A soccer robot pushes a 200 mm ball with a fixed concave arch under the front of its deck; five are needed a year. Measured forward from the wheel axis, the deck has a radius of 190 mm and a straight front edge at 180 mm. Under the arch's sides hang two guide fingers, 15 mm thick, with outer faces 134 mm from the centre line, running from 50 to 255 mm. The kicker's rod waits at 183 mm, its top 20 mm below the deck. Behind 152 mm, a castor block and board spacers fill the deck's underside out to 110 mm from the centre line; circuit boards hang 12 mm below the deck and reach forward to 182 mm. In a collision while turning, a fingertip can see 67 N sideways. Use is indoors.

The arch has to fit the 12 mm gap over the boards, reach 75 mm past the deck and take wood screws, so it is routed from 9 mm plywood and painted. That leaves 3 mm over the boards.

The front is an arc through the finger tips at 255 mm and the centre at 185 mm, 2 mm ahead of the waiting rod. Its radius is 136 mm against the ball's 100, so the ball settles at one point, in front of the kicker. On the centre line the arch is 33 mm deep; two 36 mm holes further out leave at least 10 mm of wood around them.

The back edge stops at 152 mm, where the castor block begins. Two legs, 20 mm wide, run back to 50 mm outside the boards and back each finger over its whole length. Four through holes let long screws pass from the deck into the fingers; two more, countersunk, hold the fingers ahead of the deck. Two pilot holes take screws from the deck near the centre. Corners have a 5 mm radius for the router.

The model, in build123d:

```python
"""Arch. The fixed concave arch in which the ball is pushed."""

from build123d import *

clear = {3: 3.4, 4: 4.5, 5: 5.5, 6: 6.6}  # clearance holes by thread
pilot_wood = 2.8
arch_t, arch_half, arch_tip, arch_back, recess = 9, 134, 255, 152, 70
arch_leg_w, arch_hole_d, arch_hole_at = 20, 36, (88, 182)
finger_t = 15
finger_root = 50
finger_x = arch_half - finger_t / 2
finger_screw_y = (66, 122, 185)
wood_head = 8
arch_screws = [(s * 44, 167) for s in (-1, 1)]
finger_screws = [(s * finger_x, y) for y in finger_screw_y for s in (-1, 1)]

tip, leg = arch_half - finger_t, arch_half - arch_leg_w
with BuildPart() as arch:
    with BuildSketch() as outline:
        with BuildLine():
            Polyline((tip, arch_tip), (arch_half, arch_tip), (arch_half, finger_root), (leg, finger_root), (leg, arch_back), (-leg, arch_back),
                     (-leg, finger_root), (-arch_half, finger_root), (-arch_half, arch_tip), (-tip, arch_tip))
            ThreePointArc((-tip, arch_tip), (0, arch_tip - recess), (tip, arch_tip))
        make_face()
        fillet(outline.vertices(), 5)
        with Locations(*[(s * arch_hole_at[0], arch_hole_at[1]) for s in (-1, 1)]):
            Circle(arch_hole_d / 2, mode=Mode.SUBTRACT)
    extrude(amount=arch_t)
    with Locations(*finger_screws[:4]):
        Hole(clear[4] / 2)
    with Locations(*arch_screws):
        Hole(pilot_wood / 2)
    with Locations(*[(x, y, arch_t) for x, y in finger_screws[4:]]):
        CounterSinkHole(clear[4] / 2, wood_head / 2, counter_sink_angle=90)

result = arch.part
```
